This lid protects the electronics on top of a small automatic screwdriver, in clean indoor air; 300 are needed a year. Measure x forward from the connector block's front face and height from the body's flat top, which is 20 mm wide to x = 98 and then narrows to nothing at x = 102. The block is 20 wide and 15 high, and the lid may not stand above it. A socket nut reaches x = 2 and, where it is tightened with a corner up, height 13.3, with solder cups to x = 5. A 16 mm wide board runs from x = 8.5 to 85.5, with parts up to 4.4 high and loose leads above them. Four M2 threads are there to hold the lid: two at x = 12, y = ±5, in posts 11.5 high, and two at x = 98, y = ±5, in the body. A 35 x 15 mm label needs a flat place. Only handling loads act.

The contents are tall at the rear and low in front, so the outside follows them: 15 mm high to x = 16, a hollow curve down to an 11 mm flat for the label, then a 15 degree slope to under 4 mm. I mill it from 6061 bar, since 300 a year would not repay a casting die.

The hollow is 17 mm wide, which leaves 1.5 mm side walls and 0.5 mm beside the board. It steps from 13.5 mm deep over the socket nut to 11.8, 9.5 and 6 mm, and the roof stays at least 1.5 mm thick. Corners of 2.2 mm radius admit a 4 mm cutter.

Over the posts the 11.8 mm depth leaves a 0.3 mm gap. The rear screws therefore pull the rim onto the body before the roof can land on the posts. The front screws pass through solid metal. The front end is rounded to follow the body's narrowing flat.

The part in build123d (millimetres):

```python
"""Cover."""

import math
from build123d import *

M2_CLEAR = 2.2
CSK_HEAD, CSK_RIM, CSK_SEAT = 3.8, 0.3, 4  # ISO 7046 M2: head, its cylindrical rim, and the counterbore that takes it
SCREW_Y = 5  # every pair of screws in the top stands so far from the middle
SQUARE = 20
SQUARE_FRONT = 98
COVER_REAR_H, COVER_MID_H = 15, 11
COVER_CREASE, COVER_SCOOP_R, COVER_SLOPE_X, COVER_SLOPE = 16, 50, 75, 15
COVER_SCOOP_END = COVER_CREASE + math.sqrt(COVER_SCOOP_R**2 - (COVER_SCOOP_R - COVER_REAR_H + COVER_MID_H) ** 2)
COVER_FRONT, COVER_CHAMFER = SQUARE_FRONT + 4, 0.7
COVER_ROOM_W, COVER_ROOM_R = 17, 2.2
COVER_ROOMS = [(87, 6), (74, 9.5), (15.5, 11.8), (7, 13.5)]  # each step of the hollow: reaches to x, depth; 0.3 over the standoffs, so that the screws close the seam
REAR_SCREW_X, FRONT_SCREW_X = 12, 98
REAR_HEAD_H, FRONT_HEAD_H = 14.6, 4.8  # tops of the screw heads over the seam


def half_section(outside, inside=None):
    """The sketch that is revolved about z; without a bore it is solid."""
    inside = inside or [(0, outside[0][1]), (0, outside[-1][1])]
    with BuildSketch(Plane.XZ) as sketch:
        Polygon(*[(d / 2, z) for d, z in outside + inside[::-1]], align=None)
    return sketch.sketch


def countersink_section(depth):
    """The seat of an M2 countersunk screw whose head's top lies at z = 0, from above and through to depth."""
    rim = CSK_RIM - (CSK_SEAT - CSK_HEAD) / 2
    return half_section([(M2_CLEAR, -depth), (M2_CLEAR, -rim - (CSK_SEAT - M2_CLEAR) / 2), (CSK_SEAT, -rim), (CSK_SEAT, 2)])


def cover_height(x):
    """On the front slope."""
    return COVER_MID_H - (x - COVER_SLOPE_X) * math.tan(math.radians(COVER_SLOPE))


COVER_SCREWS = [(x, y, head) for x, head in ((REAR_SCREW_X, REAR_HEAD_H), (FRONT_SCREW_X, FRONT_HEAD_H)) for y in (-SCREW_Y, SCREW_Y)]

half = SQUARE / 2
with BuildPart() as cover:
    with BuildSketch(Plane.XZ):
        with BuildLine():
            Polyline((COVER_SCOOP_END, COVER_MID_H), (COVER_SLOPE_X, COVER_MID_H), (COVER_FRONT + 1, cover_height(COVER_FRONT + 1)), (COVER_FRONT + 1, 0), (0, 0), (0, COVER_REAR_H), (COVER_CREASE, COVER_REAR_H))
            RadiusArc((COVER_CREASE, COVER_REAR_H), (COVER_SCOOP_END, COVER_MID_H), -COVER_SCOOP_R)
        make_face()
    extrude(amount=half, both=True)
    chamfer([e for e in cover.edges() if abs(e.center().Y) > half - 0.1 and e.bounding_box().min.Z > 0.1], COVER_CHAMFER)
    with BuildSketch():
        with BuildLine():
            Polyline((SQUARE_FRONT, half), (SQUARE_FRONT, half + 1), (-1, half + 1), (-1, -half - 1), (SQUARE_FRONT, -half - 1), (SQUARE_FRONT, -half))
            ThreePointArc((SQUARE_FRONT, -half), (COVER_FRONT, 0), (SQUARE_FRONT, half))
        make_face()
    extrude(amount=COVER_REAR_H + 1, mode=Mode.INTERSECT)
    for end, depth in COVER_ROOMS:
        with BuildSketch():
            RectangleRounded(2 * end, COVER_ROOM_W, COVER_ROOM_R)  # open to the rear
        extrude(amount=depth, mode=Mode.SUBTRACT)
    for x, y, head in COVER_SCREWS:
        revolve(Pos(x, y, head) * countersink_section(head), Axis((x, y, 0), (0, 0, 1)), mode=Mode.SUBTRACT)

result = cover.part
```
